This part carries the jaws and their drive in a 100 mm chuck on a router's rotary axis. Depths run from its front face, radii from its axis, in mm.

- Flange at 55: spigot 72 x 3, three M8 threads on a Ø84 circle; a Ø13 screw head on the axis reaches 41.
- Three numbered jaws at 120°, put in from the rim: 13.97 wide, 7.4 between depths 4 and 12, teeth to 18.5.
- Scroll at 15 to 31.3: bore 40, outside 71.
- Three pinions midway between jaws, put in radially, axes at 36.5: journals 24.92 (radii 36.5 to 47.5) and 6.92 (12 to 20). A pin holds each at radius 42.
- Rear cover: plate 71.1 x 3, front at 48.5, three M3 on a Ø31.5 circle.
- Loads: key 30 Nm, grip 4.3 kN a jaw, cutting 200 N, thrust 500 N.
- Dust and chips.
- 500 a year.

One piece of C45 locates jaws, scroll and pinions to one axis. It is turned, then milled for the slots, the scroll's room and the pinions.

A 39.98 mm hub carries the scroll with 0.02 mm of play. The outside and the 72 mm recess are ground true to that hub. The recess is 3.5 mm deep, so the 3 mm spigot can't bottom.

Each jaw slot is 14 mm wide, with ribs 8 mm thick that keep the jaw from tipping out under its grip. It is 20 mm deep and open at the rim, so the T-cutter and the jaw's teeth can pass. Dots number the slots.

The bolt holes lie 30° from jaws and pinions, which leaves 4 mm of steel beside each 25 mm pinion bore. Counterbores 9 mm deep sink their heads. A 7 mm hole in the hub supports each pinion's inner end, and an M5 thread from behind takes its pin.

CAD program (CadQuery, mm):

```python
"""Chuck body."""

import cadquery as cq

PITCH = {3: 0.5, 4: 0.7, 5: 0.8, 6: 1, 8: 1.25, 10: 1.5}
CLEAR = {3: 3.4, 4: 4.5, 5: 5.5, 6: 6.6, 8: 9}
SNUG = 0.02
SMALL_THREAD = 7
CHUCK_D, CHUCK_L, CHUCK_BORE, RECESS_D, RECESS_DEPTH, BOLT_CIRCLE = 100, 55, 22, 72, 3.5, 84
BOLT_ANGLE = 30
BOLT_HEAD_D = 13.5
BOLT_SINK = 9
JAWS, PINIONS = (240, 0, 120), (300, 60, 180)  # jaws 1, 2, 3, in the order in which the closing spiral picks them up
MARK_D, MARK_DEPTH, MARK_PITCH, MARK_X, MARK_Y = 2, 0.4, 4, 36, -11  # one, two or three dots in a jaw's guide and beside its slot
SLOT_W = 14
NECK_W = 8
RIB_TOP = -4
RIB_FOOT = -12
SLOT_FLOOR = -20
CAVITY_D, CAVITY_Z, HUB_D, HUB_END = 71.4, -15, 40, -48.5
COVER_CIRCLE = 31.5
PINION_Z = -36.5
PINION_D = 25
PINION_MOUTH = 28.5
PINION_BORE = 18
PILOT_D = 7
RIM_CHAMFER, EDGE_CHAMFER = 1, 0.5


def tapped(places, d, depth):
    """A blind thread, its core drilled three pitches deeper."""
    thread = places.circle(d / 2).extrude(depth)
    core = places.circle((d - PITCH[d]) / 2).extrude(depth + 3 * PITCH[d])
    return thread.union(core)


def marks(number):
    """Where the dots of a jaw's number lie, along the jaw or its slot."""
    return [MARK_X - k * MARK_PITCH for k in range(number)]


HUB_SEAT = HUB_D - SNUG  # each scroll's bore is ground to its own hub for this play

# Half section: outside, bore, hub, scroll cavity and rear recess
body = (
    cq.Workplane("XZ")
    .polyline([
        (CHUCK_D / 2 - RIM_CHAMFER, -CHUCK_L),
        (CHUCK_D / 2, RIM_CHAMFER - CHUCK_L),
        (CHUCK_D / 2, -RIM_CHAMFER),
        (CHUCK_D / 2 - RIM_CHAMFER, 0),
        (CHUCK_BORE / 2 + EDGE_CHAMFER, 0),
        (CHUCK_BORE / 2, -EDGE_CHAMFER),
        (CHUCK_BORE / 2, HUB_END + EDGE_CHAMFER),
        (CHUCK_BORE / 2 + EDGE_CHAMFER, HUB_END),
        (HUB_SEAT / 2 - EDGE_CHAMFER, HUB_END),
        (HUB_SEAT / 2, HUB_END + EDGE_CHAMFER),
        (HUB_SEAT / 2, CAVITY_Z),
        (CAVITY_D / 2, CAVITY_Z),
        (CAVITY_D / 2, RECESS_DEPTH - CHUCK_L),
        (RECESS_D / 2, RECESS_DEPTH - CHUCK_L),
        (RECESS_D / 2, EDGE_CHAMFER - CHUCK_L),
        (RECESS_D / 2 + EDGE_CHAMFER, -CHUCK_L),
    ])
    .close()
    .revolve(360, (0, 0), (0, 1))
)

# Jaw slots, with a rib on either side of the neck
ribs = (
    cq.Workplane("YZ")
    .pushPoints([(way * (NECK_W + SLOT_W) / 2, (RIB_TOP + RIB_FOOT) / 2) for way in (-1, 1)])
    .rect(SLOT_W, RIB_TOP - RIB_FOOT)
    .extrude(CHUCK_D)
)
slot = (
    cq.Workplane("YZ")
    .center(0, SLOT_FLOOR / 2)
    .rect(SLOT_W, -SLOT_FLOOR)
    .extrude(CHUCK_D)
    .cut(ribs)
)
for angle in JAWS:
    body = body.cut(slot.rotate((0, 0, 0), (0, 0, 1), angle))

# Pinion bores with a 90 degree mouth, and their pilot holes; the mouth runs on past the rim
OVERRUN = 1
pinion = (
    cq.Workplane("XY", origin=(0, 0, PINION_Z))
    .polyline([
        (0, 0),
        (0, PILOT_D / 2),
        (CHUCK_D / 2 - PINION_BORE, PILOT_D / 2),
        (CHUCK_D / 2 - PINION_BORE, PINION_D / 2),
        (CHUCK_D / 2 - (PINION_MOUTH - PINION_D) / 2, PINION_D / 2),
        (CHUCK_D / 2 + OVERRUN, PINION_MOUTH / 2 + OVERRUN),
        (CHUCK_D / 2 + OVERRUN, 0),
    ])
    .close()
    .revolve(360, (0, 0), (1, 0))
)
for angle in PINIONS:
    body = body.cut(pinion.rotate((0, 0, 0), (0, 0, 1), angle))

# Chuck bolts
body = (
    body.copyWorkplane(cq.Workplane("XY"))
    .polarArray(BOLT_CIRCLE / 2, BOLT_ANGLE, 360, 3)
    .cboreHole(CLEAR[8], BOLT_HEAD_D, BOLT_SINK)
)

# Jaw numbers beside the slots
for k, angle in enumerate(JAWS):
    body = (
        body.copyWorkplane(cq.Workplane("XY").transformed(rotate=(0, 0, angle)))
        .pushPoints([(x, MARK_Y) for x in marks(k + 1)])
        .hole(MARK_D, MARK_DEPTH)
    )

# Retaining pins and cover screws, from below
retaining_pins = (
    cq.Workplane("XY", origin=(0, 0, -CHUCK_L))
    .polarArray(BOLT_CIRCLE / 2, 60, 360, 3)
    .circle(5 / 2)
    .extrude(CHUCK_L + PINION_Z)
)
cover_screws = cq.Workplane("XY", origin=(0, 0, HUB_END)).polarArray(COVER_CIRCLE / 2, 0, 360, 3)
body = body.cut(retaining_pins).cut(tapped(cover_screws, 3, SMALL_THREAD))

result = body
```
